- The skirt of a suction pool cleaner. Low pressure under it holds the cleaner to floor and walls, with about 18 N at the pump's lowest flow.
- Datum: floor z = 0, foot axis as centre.
- It turns freely on a round hub of 108 mm, between a sole (126 mm across, top at z = 11) and a plate (130 mm across, underside at z = 19).
- The rim must lie close on the floor and follow rounded corners and walls without being sucked flat or stalling the flow.
- It is dragged over tile and liner three hours a day and must not mark them.
- The owner changes it by pulling it over the sole.
- Sun and chlorine; 50,000 a year.
- The shipping carton is 450 mm wide inside.

More area holds better, so I go to 400 mm and leave the carton some room. TPU resists the dragging, is kind to a liner, and lets the 109 mm bore stretch by 16% to pass the sole.

The hub is 7 mm high in its 8 mm gap, with 1 mm of play on the diameter. From there a 2.8 mm web falls as a shallow cone, from z = 14 to the floor at the rim.

A plain cone would buckle at a rounded corner. I add 72 radial pleats in eight groups, hollow underneath with 1.4 mm walls. They rise from 5.5 mm to 9 mm at the rim. They open and close as the rim bends, yet stiffen the disc outward.

The pleats' hollows are open at the rim, and between the groups are 48 holes of 3.5 mm, 4.6 cm² in all, so the disc never stops the flow. Everything draws vertically: one core forms the whole underside, with a blade for each pleat.

The model, in FreeCAD:

```python
"""Pleated disc."""

import FreeCAD as App
import Part
from FreeCAD import Vector
from math import cos, radians, sin

SOLE_TOP = 11
FLANGE_Z = 19
GROOVE_D = 108
DISC_D, DISC_T, DISC_FLAT_R, DISC_Z = 400, 2.8, 68, 14  # a shallow cone, so that its rim lies on the floor
HUB_W, HUB_PLAY = 4.5, 0.5
GROUPS = 8
PLEATS = 9
PLEAT_PITCH = 3.1
PLEAT_FROM, PLEAT_NOSE, PLEAT_H, PLEAT_R, PLEAT_WALL, PLEAT_DRAFT = 120, 11, (5.5, 9), 2.2, 1.4, 4
BLISTER_FROM, BLISTER_H, BLISTER_R, SCALLOP = 176, 6, 14, 5
BLEED_D, BLEED_RADII, BLEED_ANGLE = 3.5, (132, 150, 168), 4.5
BOTH = (-1, 1)
DISC_SLOPE = DISC_Z / (DISC_D / 2 - DISC_FLAT_R)


def turned(*profile):
    """A solid about Z through the corners (r, z)."""
    points = [Vector(r, 0, z) for r, z in profile]
    face = Part.Face(Part.makePolygon(points + points[:1]))
    return face.revolve(Vector(0, 0, 0), Vector(0, 0, 1), 360)


def wedge(radius, angle, length):
    """A V with a round nose at the origin, opening toward -x."""
    s, c = sin(radians(angle)), cos(radians(angle))
    low, high = Vector(radius * s, -radius * c, 0), Vector(radius * s, radius * c, 0)
    nose = Part.Arc(low, Vector(radius, 0, 0), high).toShape()
    sides = Part.makePolygon([
        high,
        Vector(radius * s - length * c, radius * c + length * s, 0),
        Vector(radius * s - length * c, -radius * c - length * s, 0),
        low,
    ])
    return Part.Face(Part.Wire([nose] + sides.Edges))


def disc_z(r):
    """Height of the disc's underside."""
    return (DISC_D / 2 - r) * DISC_SLOPE


def pleat(inset):
    """One pleat along +x, as a solid down through the disc; with inset, the groove under it."""
    rim, start = DISC_D / 2, PLEAT_FROM + PLEAT_NOSE
    near = Vector(start, 0, disc_z(start) + DISC_T + PLEAT_H[0] - PLEAT_R)
    far = Vector(rim, 0, DISC_T + PLEAT_H[1] - PLEAT_R)
    way = (far - near).normalize()
    up = way.cross(Vector(0, 1, 0))
    section = wedge(PLEAT_R - inset, PLEAT_DRAFT, PLEAT_H[1] + 2 + inset)
    section.Placement = App.Placement(near - way * (2 * PLEAT_NOSE), App.Rotation(up, Vector(0, -1, 0), way, "ZXY"))
    body = section.extrude(way * (rim - PLEAT_FROM + PLEAT_NOSE + 3 + inset))
    nose = Part.makeBox(400, 400, 400, Vector(-200, -200, 0))
    nose.Placement = App.Placement(
        Vector(PLEAT_FROM + 2.5 * inset, 0, disc_z(PLEAT_FROM) + DISC_T),
        App.Rotation(Vector(0, 0, 1), Vector(PLEAT_H[0], 0, -PLEAT_NOSE)),
    ).multiply(nose.Placement)
    return body.common(nose)


def blister(inset):
    """The hump at the rim between two groups of pleats."""
    near = Vector(BLISTER_FROM, 0, disc_z(BLISTER_FROM) + DISC_T)
    far = Vector(DISC_D / 2, 0, DISC_T + BLISTER_H)
    way = (far - near).normalize()
    down = Vector(0, 1, 0).cross(way)
    hump = Part.makeCylinder(BLISTER_R - inset, DISC_D / 2 - BLISTER_FROM + 12 + inset)
    hump.Placement = App.Placement(near + down * BLISTER_R - way * 6, App.Rotation(down, Vector(0, 1, 0), way, "ZXY"))
    return hump


def disc_form(top):
    """All that lies under the disc's upper face (top) or under its lower face."""
    bore, edge, lift = GROOVE_D / 2 + 2 * HUB_PLAY, DISC_D / 2 + 12, DISC_T * top
    hub_z = FLANGE_Z - HUB_PLAY if top else SOLE_TOP + HUB_PLAY
    body = turned((0, -30), (edge, -30), (edge, disc_z(edge) + lift), (DISC_FLAT_R, DISC_Z + lift), (bore + HUB_W + 1, DISC_Z + lift), (bore + HUB_W - 1, hub_z), (0, hub_z))
    fold, hump = pleat(0 if top else PLEAT_WALL), blister(0 if top else DISC_T - 0.4)
    step = 360 / GROUPS
    center, axis = Vector(0, 0, 0), Vector(0, 0, 1)
    folds = [fold.rotated(center, axis, step * g + PLEAT_PITCH * (k - (PLEATS - 1) / 2)) for g in range(GROUPS) for k in range(PLEATS)]
    humps = [hump.rotated(center, axis, step * (g + 0.5)) for g in range(GROUPS)]
    return body.multiFuse(folds + humps).removeSplitter()


def disc_plan():
    """The scalloped rim, the hole for the foot and the bleed holes."""
    rim, step = DISC_D / 2, 360 / GROUPS
    group, hump = PLEAT_PITCH * PLEATS / 2, 3.8

    def polar(r, angle):
        return Vector(r * cos(radians(angle)), r * sin(radians(angle)), 0)

    edges = []
    for g in range(GROUPS):
        a, b = step * g, step * (g + 0.5)
        edges += [
            Part.Arc(polar(rim, a - group), polar(rim, a), polar(rim, a + group)).toShape(),
            Part.LineSegment(polar(rim, a + group), polar(rim - SCALLOP, b - hump)).toShape(),
            Part.Arc(polar(rim - SCALLOP, b - hump), polar(rim, b), polar(rim - SCALLOP, b + hump)).toShape(),
            Part.LineSegment(polar(rim - SCALLOP, b + hump), polar(rim, a + step - group)).toShape(),
        ]
    wires = [Part.Wire(edges), Part.Wire([Part.makeCircle(GROOVE_D / 2 + HUB_PLAY)])]
    for g in range(GROUPS):
        for r in BLEED_RADII:
            for side in BOTH:
                wires.append(Part.Wire([Part.makeCircle(BLEED_D / 2, polar(r, step * (g + 0.5) + side * BLEED_ANGLE))]))
    return Part.makeFace(wires, "Part::FaceMakerBullseye")


def make_pleated_disc():
    plan = disc_plan().translated(Vector(0, 0, -40)).extrude(Vector(0, 0, 80))
    return disc_form(True).common(plan).cut(disc_form(False))


result = make_pleated_disc()
Part.show(result)
```
